This rail joins the front and rear corners of a spraying drone, on the right as one faces its nose (the drone's own left), and carries one side of its tank. Needed: 400 a year.

Datum: the rail's centre; x outboard, y aft, z up, in mm.

- Corner plates lie on it at z = ±20, near both ends.
- Stepped dowels, 9.94 above and 7.94 below, pass down through it at y = ±110 and ±150.
- Arm clamps cross its ends at 40° to x; their faces cut the centre line at y = ±163.3, farther out on the outboard side.
- Outboard face x = 10: M4 rivet nuts (6 mm holes) at (y, z) = (58.3, -8.9), (56.6, 6), (-58.3, 8.9), (-56.6, -6).
- Inboard face x = -10: 3.2 rivets at y = -28 and -10, z = 10.
- Top: 4 mm rivets at y = -89, -47, 9, 51.
- Underside: 4.8 mm cable ties at y = -60, 40.
- Load: 250 N upward at y = ±625, factor two on yield.
- Wet with fertiliser.

The neighbours set a 20 x 40 mm outside, so the open choices are wall and material. Bending is 250 x 0.625 = 156 N m at mid-length. Box section in 6061-T6 with a 2 mm wall has a modulus of about 2,200 mm³ and sees about 70 MPa there. At the dowel holes at y = ±110, 129 N m gives nearly 90 MPa, against a yield of about 240. A 1 mm wall would already reach about 130 MPa at mid-length and miss the factor of two.

Box is sawn from stock, with both ends mitred parallel to the clamps and 0.8 mm clear of them. The load therefore goes through dowels and plates, not through a sawn face. Each dowel hole is 10 mm in the top wall and 8 mm in the bottom one, so the dowel's shoulder stands on the bottom wall. All other holes pierce one wall only. They are drilled in a jig, and the rail is anodised against fertiliser.

The model, in CadQuery:

```python
"""Side rail right."""

import math
import cadquery as cq


def sin(degrees):
    return math.sin(math.radians(degrees))


def cos(degrees):
    return math.cos(math.radians(degrees))


def tan(degrees):
    return math.tan(math.radians(degrees))


SPAN_X, SPAN_Y = 1300, 1250
ARM_ANGLE, ARM_LENGTH = 40, 640
ROOT_X, ROOT_Y = SPAN_X / 2 - ARM_LENGTH * cos(ARM_ANGLE), SPAN_Y / 2 - ARM_LENGTH * sin(ARM_ANGLE)
SPLIT = 17
PIVOT_OFF = 17
FOLD, FOLD_ROLL = 131, 9  # the roll makes front arms park high and rear arms low
CLAMP_W = 53
BOX_W, BOX_H, BOX_WALL, BOX_R, BOX_GAP = 20, 40, 2, 2, 0.8
RAIL_X = 141
RAIL_BOLTS = (110, 150)
MITRE_OFF = CLAMP_W / 2 + BOX_GAP
RAIL_END = ROOT_Y + ((RAIL_X - ROOT_X) * sin(ARM_ANGLE) - MITRE_OFF) / cos(ARM_ANGLE)
SPACER_HOLE = 10
SPIGOT_HOLE = 8
CLIP_Y = 53
CLIP_SCREWS = (-9, 6)
NUT_HOLE = 6
CATCH_Z = 10
CATCH_RIVETS = 18
RIVET_HOLE = 3.3
CABLE_CLIPS = (-60, 40)
CABLE_CLIP_W = 4.8
TANK_Y = -19
GUIDE_RIVETS = (28, 70)
GUIDE_HOLE = 4.1


def hinge():
    """X along the arm, Y toward the knuckle, Z along the pivot."""
    seat = cq.Plane(origin=(ROOT_X, -ROOT_Y, 0), xDir=(cos(ARM_ANGLE), -sin(ARM_ANGLE), 0), normal=(0, 0, 1))
    return cq.Location(seat) * cq.Location((0, 0, 0), (1, 0, 0), FOLD_ROLL)


def parked():
    """Tilt of the clip that takes a folded front arm, and where it stands along the rail."""
    arm = cq.Plane(hinge() * cq.Location((SPLIT, PIVOT_OFF, 0), (0, 0, 1), FOLD) * cq.Location((0, -PIVOT_OFF, 0)))
    centre = arm.origin + arm.xDir * ((CLIP_Y - arm.origin.y) / arm.xDir.y)
    tilt = math.degrees(math.atan2(arm.xDir.z, arm.xDir.y))
    return tilt, CLIP_Y + centre.z * tan(tilt)


CLIP_TILT, CLIP_FOOT_Y = parked()

bolts = [(0, sy * y) for sy in (1, -1) for y in RAIL_BOLTS]
clip_screws = [(sy * (CLIP_FOOT_Y - y * sin(CLIP_TILT)), sy * y * cos(CLIP_TILT)) for sy in (1, -1) for y in CLIP_SCREWS]
catch_rivets = [(TANK_Y + side * CATCH_RIVETS / 2, CATCH_Z) for side in (1, -1)]
guide_rivets = [(0, TANK_Y + sy * y) for sy in (1, -1) for y in GUIDE_RIVETS]
cable_clips = [(0, y) for y in CABLE_CLIPS]

slant = BOX_W * tan(ARM_ANGLE)
length = 2 * (RAIL_END + BOX_W)
mitres = [(-BOX_W, slant - RAIL_END), (BOX_W, -slant - RAIL_END), (BOX_W, RAIL_END + slant), (-BOX_W, RAIL_END - slant)]

rail = (
    cq.Workplane("XY")
    .box(BOX_W, length, BOX_H)
    .edges("|Y")
    .fillet(BOX_R)
    .cut(cq.Workplane("XY").box(BOX_W - 2 * BOX_WALL, length, BOX_H - 2 * BOX_WALL))
    .intersect(cq.Workplane("XY").polyline(mitres).close().extrude(BOX_H, both=True))
)

top = cq.Workplane("XY", origin=(0, 0, BOX_H / 2))
bottom = cq.Workplane("XY", origin=(0, 0, -BOX_H / 2))
outside = cq.Workplane("YZ", origin=(BOX_W / 2, 0, 0))
inside = cq.Workplane("YZ", origin=(-BOX_W / 2, 0, 0))

# a crush spacer drops through the top wall and stands on the bottom one
rail = rail.cut(top.pushPoints(bolts).circle(SPACER_HOLE / 2).extrude(-6))
rail = rail.cut(top.pushPoints(bolts).circle(SPIGOT_HOLE / 2).extrude(-(BOX_H + 4)))

rail = rail.cut(outside.pushPoints(clip_screws).circle(NUT_HOLE / 2).extrude(-6))
rail = rail.cut(inside.pushPoints(catch_rivets).circle(RIVET_HOLE / 2).extrude(5))
rail = rail.cut(top.pushPoints(guide_rivets).circle(GUIDE_HOLE / 2).extrude(-5))
rail = rail.cut(bottom.pushPoints(cable_clips).circle(CABLE_CLIP_W / 2).extrude(5))

result = rail
```
